Rain and falling dirt must be kept off a robot's contactless charging receiver. The receiver is a block 186 wide and 160 high that stands 52 out from a flat steel side panel.

From the receiver's centre, the flat of the panel runs 129 to each side before it bends. Handle legs begin 133 above the centre. The robot's width allows 73 out from the panel.

The receiver is fitted later, straight in from the side, and must come off again without disturbing this part. A docking pad faces it, so its front stays open. There is no load beyond knocks and a hose. The site is outdoors, and we build 60 robots a year with one receiver each.

A roof with two short cheeks is enough, since the front must stay open. The roof is 210 wide and lies 91 above the receiver's centre. Inside the 1.9 mm sheet this leaves about 9 above the receiver and 10 at each side, room to slide it in and out.

The roof reaches 62 out, so drips fall 10 in front of the receiver's face. The cheeks come down 46, past its upper corners. Their front edges slope back from 62 to 46, which keeps their lower ends behind the face, out of the docking pad's way.

It is one strip of DC01 with two right-angle bends. The laser cuts the slopes in the flat. Its back edges are welded to the panel, which suits mild steel, and both are powder-coated together.

The part in build123d (millimetres):

```python
"""Charger hood. X runs forward along the panel, -Y out from it, and Z up. The origin lies on the panel's outer face,
level with the top of the roof, 91 above the receiver's centre. HOOD_TOP and HOOD_LOW are heights above the floor."""

from build123d import *

SKIN = 1.9
BEND_R = 2  # inside the bends
HOOD_X, HOOD_TOP, HOOD_LOW, HOOD_OUT, HOOD_LOW_OUT = 105, 297, 251, 62, 46
CUT = Mode.SUBTRACT


def ahead(x, y=0, z=0):
    """A plane that looks forward: its x points left, its y up."""
    return Plane((x, y, z), (0, 1, 0), (1, 0, 0))


def aside(y, x=0, z=0, way=-1):
    """A plane that looks to the right (way -1) or to the left (way 1), with its y up."""
    return Plane((x, y, z), (-way, 0, 0), (0, way, 0))


def outline(points, on=Plane.XY):
    """A polygon; a third number rounds that corner."""
    area = sum(a[0] * b[1] - a[1] * b[0] for a, b in zip(points, [*points[1:], points[0]]))
    with BuildSketch(on) as sketch:
        Polygon(*[p[:2] for p in (points if area > 0 else points[::-1])], align=None)
        for x, y, radius in (p for p in points if len(p) > 2):
            fillet(sketch.vertices().sort_by_distance((x, y, 0))[0], radius)
    return sketch.sketch


def prism(points, height, on=Plane.XY, mode=Mode.ADD):
    extrude(outline(points, on), abs(height), dir=on.z_dir * (1 if height > 0 else -1), mode=mode)


def left_of(points, t):
    """The open line that runs t to the left of the given one."""
    spots = [Vector(*p) for p in points]
    sides = [Vector(a.Y - b.Y, b.X - a.X).normalized() for a, b in zip(spots, spots[1:])]
    moved = [p + (m + n) * (t / (1 + m.dot(n))) for p, m, n in zip(spots, [sides[0], *sides], [*sides, sides[-1]])]
    return [(p.X, p.Y) for p in moved]


def folded(points, t, z0, z1, on=Plane.XY, r=BEND_R):
    """A strip of sheet, from z0 to z1, that lies to the left of the line and is bent at its corners."""
    near, far = list(points), left_of(points, t)
    for k, (a, b, c) in enumerate(zip(points, points[1:], points[2:]), 1):
        turns_left = (b[0] - a[0]) * (c[1] - b[1]) > (b[1] - a[1]) * (c[0] - b[0])
        near[k], far[k] = (*near[k], r + t * turns_left), (*far[k], r + t * (not turns_left))
    prism(near + far[::-1], z1 - z0, on.offset(z0))


drop = HOOD_TOP - HOOD_LOW
with BuildPart() as hood:
    folded([(HOOD_X, -drop), (HOOD_X, 0), (-HOOD_X, 0), (-HOOD_X, -drop)], SKIN, 0, HOOD_OUT, aside(0))
    prism([(-HOOD_OUT, -5), (-HOOD_LOW_OUT, -drop), (-HOOD_OUT, -drop)], 2 * HOOD_X, ahead(-HOOD_X), CUT)

result = hood.part
```
